- Lifts 0.35 kg/s of air to three times its pressure at 103,000 rpm, turning clockwise seen from the inlet.
- Datum: diffuser floor, z toward the inlet.
- Cover round it: 67 mm bore, 12.2 mm radius bend, then a flat wall at z 6.5. Keep 0.3 to 0.6 mm clear.
- Housing behind it: recess 93 mm across, 3 mm deep; in the middle, 52 mm across, fixed parts come up to z −8.
- Shaft: 8.494 mm. A steel collar, 14.5 mm across, bears at z −7 and a 14 mm nut face at z 39. They squeeze the wheel with 12 kN, and friction alone drives it.
- The main blades' first frequency must lie above four times the rated speed.
- 400 a year, balanced.

A 91.4 mm rim at 103,000 rpm moves at 493 m/s, so strength at the bore decides the material: wrought 2618-T61, free of casting pores. The back is coned, from a 2 mm rim to z −7 at the hub, which puts metal where the bore is stressed most.

Seven main blades fill the inlet; seven splitters start further back, where the passages have widened. The main blades taper from 3 mm at the root to 1.1 mm at the tip, for an estimated 7.2 kHz, 4.2 times the rated speed.

The blank is turned, and each blade is milled from two directions. Straight lines from hub to tip describe the blades, and the 2.6 mm root fillets let a 5 mm ball cutter in. The 8.5 mm bore slides on the shaft with 0.006 mm of play, which keeps the wheel centred. A 0.3 mm lead-in helps it on. Polishing and balancing finish it.

CAD program (FreeCAD, mm):

```python
"""Compressor wheel."""

import math
import FreeCAD as App
import Part
from FreeCAD import Vector

INDUCER_R, NOSE_R = 33, 7
EXDUCER_R, LEAD_Z, NOSE_Z, TIP_H = 45.7, 38, 39, 6
DISC_T, WHEEL_BACK, WHEEL_BORE, WHEEL_LEAD_IN = 2, -7, 8.5, 0.3  # the coned back eases the stress at the bore
BEND_R = EXDUCER_R - INDUCER_R  # of the blade tips, from axial to radial
BEND_Z = TIP_H + BEND_R
HUB = [(NOSE_R + 0.2, LEAD_Z), (20, 12.5), (EXDUCER_R, 0)]  # an arc
BLADES, BLADE_PHASE = 7, 1.5
BLADE_WRAP = (118, -110, 46)  # degrees by t, t2 and t3: 60 degrees at the inducer's tip, 26 to 36 of backsweep
BLADE_ROOT, SPLITTER_ROOT, BLADE_TIP = 3, 1.8, 1.1  # thickness round the axis; the main blades ring at 7.2 kHz, over 4 times the rated speed
BLADE_NOSE, NOSE_RUN = 1.8, 0.2  # the root slims to the leading edge over this share of its length
BLADE_FILLET = 2.6  # wide enough for a 5 mm ball mill
SPLITTER_EDGE = [(14, 17.5), (25, 17), (36, 25)]  # an arc

ORIGIN, AXIS = Vector(0, 0, 0), Vector(0, 0, 1)


def hub_point(t):
    """A point of the hub's arc, at t from the leading edge (0) to the rim (1)."""
    hub = Part.Circle(*[Vector(r, 0, z) for r, z in HUB])
    center = hub.Center
    start, end = [math.atan2(z - center.z, r - center.x) for r, z in (HUB[0], HUB[-1])]
    angle = start + t * (end - start)
    return center + Vector(math.cos(angle), 0, math.sin(angle)) * hub.Radius


def blade_wrap(t):
    return BLADE_PHASE + sum(k * t ** n for n, k in enumerate(BLADE_WRAP, 1))


def blade_section(t, thickness):
    """A blade's section, on its straight line from hub to tip; the thickness is its root's."""
    root = hub_point(t)
    straight = LEAD_Z - BEND_Z
    run = t * (straight + BEND_R * math.pi / 2)
    bend = max(run - straight, 0) / BEND_R
    tip = Vector(EXDUCER_R - BEND_R * math.cos(bend), 0, LEAD_Z - min(run, straight) - BEND_R * math.sin(bend))
    length = (tip - root).Length
    direction = (tip - root) * (1 / length)
    height = length + 1
    corners = [
        (thickness / 2, -1),
        (BLADE_TIP / 2, height),
        (-BLADE_TIP / 2, height),
        (-thickness / 2, -1),
    ]
    section = Part.makePolygon([root + Vector(0, x, 0) + direction * y for x, y in corners], True)
    return section.rotated(ORIGIN, AXIS, blade_wrap(t))


def arc(*points):
    return Part.Arc(*[Vector(r, 0, z) for r, z in points]).toShape()


def lines(*points):
    return Part.makePolygon([Vector(r, 0, z) for r, z in points])


def turned(*profile):
    """The solid of a closed profile, turned round the axis."""
    return Part.Face(Part.Wire(list(profile))).revolve(ORIGIN, AXIS, 360)


def merged(shape):
    """The shape with its split faces and edges joined, the toroidal ones too."""
    unify = Part.ShapeUpgrade.UnifySameDomain(shape, True, True, True)
    unify.build()
    return unify.shape()


stations = [k * 0.09 - 0.04 for k in range(13)]
main = Part.makeLoft(
    [blade_section(t, BLADE_ROOT - (BLADE_ROOT - BLADE_NOSE) * max(1 - t / NOSE_RUN, 0) ** 2) for t in stations],
    True, False, False, 8,
)
splitter_cut = turned(
    arc(*SPLITTER_EDGE),
    lines(
        SPLITTER_EDGE[-1],
        (SPLITTER_EDGE[-1][0], NOSE_Z),
        (2, NOSE_Z),
        (2, SPLITTER_EDGE[0][1]),
        SPLITTER_EDGE[0],
    ),
)
splitter = merged(
    Part.makeLoft([blade_section(t, SPLITTER_ROOT) for t in stations[3:]], True, False, False, 8).cut(splitter_cut)
)

seam = -160 / BLADES  # between two blades
rim_seam = blade_wrap(1) - 2.5 * 180 / BLADES  # midway between two blades at the rim
hub_end = hub_point(1.02)  # past the rim, to be trimmed with the blades
wheel = turned(
    arc(HUB[0], HUB[1], (hub_end.x, hub_end.z)),
    lines(
        (hub_end.x, hub_end.z),
        (hub_end.x, WHEEL_BACK),
        (0, WHEEL_BACK),
        (0, LEAD_Z),
        HUB[0],
    ),
).rotated(ORIGIN, AXIS, seam)
for k, blade in enumerate([main, splitter] * BLADES):
    wheel = merged(wheel.fuse(blade.rotated(ORIGIN, AXIS, k * 180 / BLADES)))

shroud_r = BEND_R - 0.2
shroud_x, shroud_z = INDUCER_R + shroud_r, TIP_H + shroud_r
rim = Part.makeCylinder(
    EXDUCER_R, LEAD_Z - WHEEL_BACK + 2, Vector(0, 0, WHEEL_BACK - 1)
).rotated(ORIGIN, AXIS, rim_seam)
blank = turned(
    lines((0, LEAD_Z), (INDUCER_R, LEAD_Z), (INDUCER_R, shroud_z)),
    arc(
        (INDUCER_R, shroud_z),
        (shroud_x - shroud_r * math.sqrt(0.5), shroud_z - shroud_r * math.sqrt(0.5)),
        (shroud_x, TIP_H),
    ),
    lines(
        (shroud_x, TIP_H),
        (EXDUCER_R + 3, TIP_H),
        (EXDUCER_R + 3, -DISC_T),
        (27, -DISC_T),
        (10, WHEEL_BACK),
        (0, WHEEL_BACK),
        (0, LEAD_Z),
    ),
).rotated(ORIGIN, AXIS, seam)
blank = merged(blank.common(rim))
nose = Part.makeCylinder(NOSE_R, NOSE_Z - LEAD_Z, Vector(0, 0, LEAD_Z))
wheel = merged(wheel.common(blank))
wheel = merged(wheel.fuse(nose))

bore = Part.makeCylinder(WHEEL_BORE / 2, NOSE_Z - WHEEL_BACK + 2, Vector(0, 0, WHEEL_BACK - 1))
lead_in = Part.makeCone(
    WHEEL_BORE / 2 + WHEEL_LEAD_IN, WHEEL_BORE / 2, WHEEL_LEAD_IN, Vector(0, 0, WHEEL_BACK)
)
wheel = merged(wheel.cut(bore).cut(lead_in))

toruses = [f for f in wheel.Faces if isinstance(f.Surface, Part.Toroid)]
floors = sorted(toruses, key=lambda f: f.Area)[-BLADES:]
roots = [e for f in floors for e in f.Edges if 1 <= e.CenterOfMass.z <= LEAD_Z - 1]
result = wheel.makeFillet(BLADE_FILLET, roots)
Part.show(result)
```
